- Screens a cooling-air inlet in the nose of a small camera drone. Anything thicker than 1 mm must stay out.
- There are two inlets, left and right, and they are mirror images.
- Seat: a flat ledge, 1.2 mm below the face of the raised rim round the inlet. It leaves 0.1 mm round a four-sided outline with corners at (−5.9, 1.3), (−3.6, −4), (4.8, −4) and (5, 5.2) mm, rounded to 2.6, 2.4, 2.6 and 2.8 mm.
- The air passage starts 0.7 mm inside that outline; only the ledge outside it can carry the piece.
- Load: air flow and a fingertip. Outdoors, dry, 0 to 40 °C.
- It is seen from in front, and should look dark.
- One million a year.

A flat piece can be turned over, so one shape fits both mirrored inlets and a single tool makes the full million. That points to stamping, from 0.3 mm 5052-H32 aluminium, painted black.

The holes are 0.7 mm, below the 1 mm limit and more than twice the sheet's thickness, which a punch can stand. They lie in a triangular pattern at 1.25 mm, so 0.55 mm of metal is left between neighbours. About 28% of the patterned area is open.

Hole centres keep at least 1.2 mm from the edge. That leaves a plain border of 0.85 mm, a little wider than the 0.7 mm ledge, so glue on the ledge doesn't run into the holes. The outline follows the seat with 0.1 mm of play, and the piece's face lies 0.9 mm below the rim's, where it is not easily knocked.

The model, in CadQuery:

```python
"""Nose grille."""

import math
import cadquery as cq

EYE = [(-5.9, 1.3, 2.6), (-3.6, -4, 2.4), (4.8, -4, 2.6), (5, 5.2, 2.8)]  # across, up, corner radius
GRILLE_T = 0.3
GRILLE_HOLE = 0.7
GRILLE_PITCH = 1.25
GRILLE_MARGIN = 1.2


def cos(degrees):
    return math.cos(math.radians(degrees))


def outline(points, thickness):
    """A plate on XY from corners (x, y, radius)."""
    plate = cq.Workplane("XY").polyline([(x, y) for x, y, _ in points]).close().extrude(thickness)
    for x, y, radius in points:
        plate = plate.edges(cq.selectors.NearestToPointSelector((x, y, thickness / 2))).fillet(radius)
    return plate


def grille_holes(plate):
    """Hole centres that keep the margin from the plate's rim."""
    solid, rim, rows = plate.val(), plate.faces("<Z").wires().val(), range(-6, 7)
    spots = [(i * GRILLE_PITCH * cos(30), (j + i % 2 / 2) * GRILLE_PITCH) for i in rows for j in rows]
    return [
        (x, y)
        for x, y in spots
        if solid.isInside(cq.Vector(x, y, GRILLE_T / 2))
        and rim.distance(cq.Vertex.makeVertex(x, y, 0)) > GRILLE_MARGIN
    ]


eye = cq.Workplane(obj=outline(EYE, GRILLE_T).solids().val())
grille = (
    eye.faces(">Z")
    .workplane(origin=(0, 0, 0))
    .pushPoints(grille_holes(eye))
    .hole(GRILLE_HOLE)
)

result = grille
```
